- Guides a pipe wrench's rocking jaw shank and pushes it rearward, against a coil spring.
- Datum: shank axis at the nut's upper face; x toward the jaw, y forward, z across.
- Shank: 19 mm over its threaded edges (y), 11.5 mm thick (z). It slides along x and is inserted from above.
- Passage: 12.5 mm wide. Front wall: lands at x 1 to 5 (y 10.6 to 10.8) and x 28 to 33 (y 12.5 to 12.8); between them a relief at y = 12.8.
- Recess in the −z wall: x 11.3 to 21.7, 7.9 mm from the middle. It must hold the part in place.
- Coil spring: 6.5 mm diameter, at x = 16.5, from y = −17.9; 7.5 mm long when fitted, pushing forward with 8 N.
- Rocking: 4° forward, 2° back about (0, 7), 50,000 full strokes.
- At full rock the shank presses up to 50 kN through this part onto the upper land.

Guide, spring and hard stop face can all be one stamping in 0.8 mm spring steel, tumbled and blackened.

A front plate, a strap across one face and a rear pad leave 19.2 mm for the 19 mm shank. The strap's slight ridge lodges in the side recess. The pad's outer face lies at y = −10.4, which gives the coil its 7.5 mm.

The plate is solid and 8 mm wide where it meets the upper land, so the 50 kN goes straight through it. The spring is a 21 mm tongue lanced from the plate below that. Its free tip stands 2.9 mm proud and bears on the relief, where the bite cannot flatten it. It tapers from 4 to 1.2 mm to even out the bending stress, and the lance ends in rounded reliefs, since a sharp end would start a crack.

The tongue is drawn free, at 8.1°. In the passage the relief presses it back to 6.6°, with its tip 2.4 mm proud. Made to that fitted shape, it would only touch the relief and push with nothing at rest, where it must carry some 4 N of the coil's 8 N. It gives about 8 N/mm, so it needs 0.5 mm of preload, which the extra 1.5° provides.

The strap's bends have a 3.2 mm inside radius, four thicknesses. A flared lip and two ears lead the thread in; the ears also keep the coil in place.

The part in CadQuery (millimetres):

```python
"""Flat spring, with its tongue free, as it is made."""

from math import copysign, cos, radians, sin, tan
import cadquery as cq

THREAD_D = 19
STRIP_T, STRIP_R, GUIDE_Y = 0.8, 3.2, THREAD_D / 2 + 0.1
STRAP_X, STRAP_W, STRAP_Z, STRAP_SLOPE, STRAP_END = 16.5, 9, 6.7, 3, 3.5
PLATE_FROM, PLATE_TO, PLATE_W, WAIST_W, WAIST_L = 1.2, 33, 8, 6.4, 3.5
SWELL_FROM, SWELL_W = 4.5, 9  # the borders swell round the tongue's reliefs
PLATE_FOOT = [(PLATE_FROM, PLATE_W / 2), (SWELL_FROM, SWELL_W / 2), (STRAP_X - STRAP_W / 2 - WAIST_L, SWELL_W / 2)]
FREE_EDGE = [*PLATE_FOOT, (STRAP_X - STRAP_W / 2, PLATE_W / 2), (PLATE_TO, PLATE_W / 2)]
PLATE_EDGE = [*PLATE_FOOT, (STRAP_X - STRAP_W / 2, WAIST_W / 2),
              (STRAP_X + STRAP_W / 2, WAIST_W / 2), (STRAP_X + STRAP_W / 2 + WAIST_L, PLATE_W / 2), (PLATE_TO, PLATE_W / 2)]
TONGUE_ROOT = 5.5
TONGUE_L = 21
TONGUE_W = 4
TONGUE_TIP = 1.2
TONGUE_ANGLE = 8.1  # free; the relief presses it back to 6.6°, for some 4 N at rest
TAPER_FROM, TAPER_TO = TONGUE_ROOT + 1, TONGUE_ROOT + 15
TONGUE_EDGE = [(TONGUE_ROOT, TONGUE_W / 2), (TAPER_FROM, TONGUE_W / 2), (TAPER_TO, TONGUE_TIP / 2), (TONGUE_ROOT + TONGUE_L, TONGUE_TIP / 2)]
RELIEF_FROM, RELIEF_W, RELIEF_R = 4, 1.2, 0.55  # each side of the lance ends in a rounded relief
LANCE, SHEAR_GAP = [(x, -z) for x, z in TONGUE_EDGE] + TONGUE_EDGE[::-1], 0.08  # the tongue is cut free down to its root
PLATE_LIP, UPPER_EAR, LOWER_EAR, EAR_W, LIP_R = (2.2, 15), (2.9, 30), (1.7, 10), 4.8, 0.6  # length and angle of the flares that lead the thread in


def tab(length, angle, width):
    """A tab of the flat spring, which starts along x and is bent toward y."""
    a, bend_r = radians(angle), STRIP_R + STRIP_T / 2
    straight = length - bend_r * a
    dx, dy = straight * cos(a), straight * sin(a)

    def on_bend(r, turn):
        return r * sin(turn), bend_r - r * cos(turn)

    return (
        cq.Workplane("XY")
        .moveTo(0, -STRIP_T / 2)
        .threePointArc(on_bend(STRIP_R + STRIP_T, a / 2), on_bend(STRIP_R + STRIP_T, a))
        .line(dx, dy)
        .line(-STRIP_T * sin(a), STRIP_T * cos(a))
        .line(-dx, -dy)
        .threePointArc(on_bend(STRIP_R, a / 2), (0, STRIP_T / 2))
        .close()
        .extrude(width / 2, both=True)
        .faces(">X").edges("not |Z").fillet(LIP_R)
    )


y, t = GUIDE_Y + STRIP_T / 2, STRIP_T

# tongue: lanced, and tapered so that it bends evenly
tongue = (
    tab(TONGUE_L, TONGUE_ANGLE, TONGUE_W)
    .translate((TONGUE_ROOT, y, 0))
    .intersect(cq.Workplane("XZ").polyline(LANCE).close().extrude(-2 * y))
)

# plate: its hard borders lie between the thread and the two lands of iron
plate = (
    cq.Workplane("XZ", origin=(0, y, 0))
    .polyline([(x, -z) for x, z in PLATE_EDGE] + FREE_EDGE[::-1])
    .close()
    .extrude(t / 2, both=True)
    .edges("|Y and <X").fillet(1)
)
lance = (
    cq.Workplane("XZ", origin=(0, y, 0))
    .polyline([(x, z + copysign(SHEAR_GAP, z)) for x, z in LANCE])
    .close()
    .extrude(t, both=True)
)
relief = (
    cq.Workplane("XY")
    .box(TAPER_FROM - RELIEF_FROM, 2 * t, RELIEF_W, centered=False)
    .edges("|Y").edges("<X or >Z").fillet(RELIEF_R)
    .translate((RELIEF_FROM, y - t, TONGUE_W / 2))
)
plate = plate.cut(lance).cut(relief).cut(relief.mirror("XY"))

# strap, whose ridge lodges in the recess, and pad for the coil spring
slope = radians(STRAP_SLOPE)
ridge = STRAP_Z + y * tan(slope)


def strap_corners(offset):
    """The three bends of the strap, at an offset outward from its middle."""
    side, low = y + offset, -ridge - offset / cos(slope)
    return [(side, low + side * tan(slope)), (0, low), (-side, low + side * tan(slope))]


strap = (
    cq.Workplane("YZ", origin=(STRAP_X, 0, 0))
    .polyline([
        (y + t / 2, -WAIST_W / 2), *strap_corners(t / 2), (-y - t / 2, STRAP_END),
        (-y + t / 2, STRAP_END), *strap_corners(-t / 2)[::-1], (y - t / 2, -WAIST_W / 2),
    ])
    .close()
    .extrude(STRAP_W / 2, both=True)
    .edges("|X").edges(">>Z[2] or >>Z[3]").fillet(STRIP_R)  # inside of the bends
    .edges("|X").edges(">>Z[0] or >>Z[1]").fillet(STRIP_R + t)  # outside of the bends
    .edges("|Y and >Z").fillet(LIP_R)
)

plate_lip = tab(*PLATE_LIP, PLATE_W).translate((PLATE_TO, y, 0))
# the coil sits between the two ears
upper_ear = (
    tab(*UPPER_EAR, EAR_W)
    .rotate((0, 0, 0), (1, 0, 0), 180)
    .translate((STRAP_X + STRAP_W / 2, -y, 0))
)
lower_ear = (
    tab(*LOWER_EAR, EAR_W)
    .rotate((0, 0, 0), (0, 0, 1), 180)
    .translate((STRAP_X - STRAP_W / 2, -y, 0))
)

result = plate.union(tongue).union(strap).union(plate_lip).union(upper_ear).union(lower_ear)
```
